Three cased electronic units need a common carrier inside the nose of a spray drone, so that they can be wired as a set. Taking the carrier's centre as datum, the flight controller (48 mm fore and aft, 64 mm across, 87 g) sits in the middle on a soft pad. The power module (54 x 36 mm, 41 g) is centred 55 mm to the left and the receiver (54 x 34 mm, 25 g) 55 mm to the right. All three are stuck down, and the controller must end up square to the airframe. The hull has four bosses for 2.9 mm screws, 36 mm fore and aft and 34 mm to each side. Landings reach 3 g. Build rate: 2,000 a year.

All three units sit on one level and are stuck down, so a flat plate is enough: 84 x 150 mm of 1.5 mm 5052-H32, laser-cut, with no bends.

Strength hardly matters. The power module overhangs its screws by 21 mm, and at 3 g its 1.2 N puts less than 1 MPa in the sheet.

Squareness is the real problem, because adhesive lets the controller turn as it is pressed down. Besides the four screw holes, the plate has three more of the same 3.4 mm. Two lie along one edge of the controller's place and one along the next, each centred 1.7 mm outside the case. Pins of 3.3 mm, which slip through them from a jig, square the case as it is held against them, and are then withdrawn. Their 0.1 mm of play, over the 52 mm between the first two, lets the case turn by only about 0.1°. The corners are rounded to 12 mm.

The part in CadQuery (millimetres):

```python
"""Tray. Three jig pins beside the flight controller square it to the airframe while it is stuck down."""

import cadquery as cq


def both(*points):
    """Each point on the left and on the right."""
    return [(x, side * y) for x, y in points for side in (-1, 1)]


TRAY_SIZE, TRAY_HOLES, TRAY_T = (84, 150), both((-36, 34), (36, 34)), 1.5
MODULES = {"Flight controller": (48, 64, 22)}

x, y = (size / 2 + 1.7 for size in MODULES["Flight controller"][:2])

result = (
    cq.Workplane("XY")
    .box(*TRAY_SIZE, TRAY_T, centered=(True, True, False))
    .edges("|Z")
    .fillet(12)
    .faces(">Z")
    .workplane(origin=(0, 0, 0))
    .pushPoints([*TRAY_HOLES, *both((x, 26)), (0, y)])
    .hole(3.4)
)
```
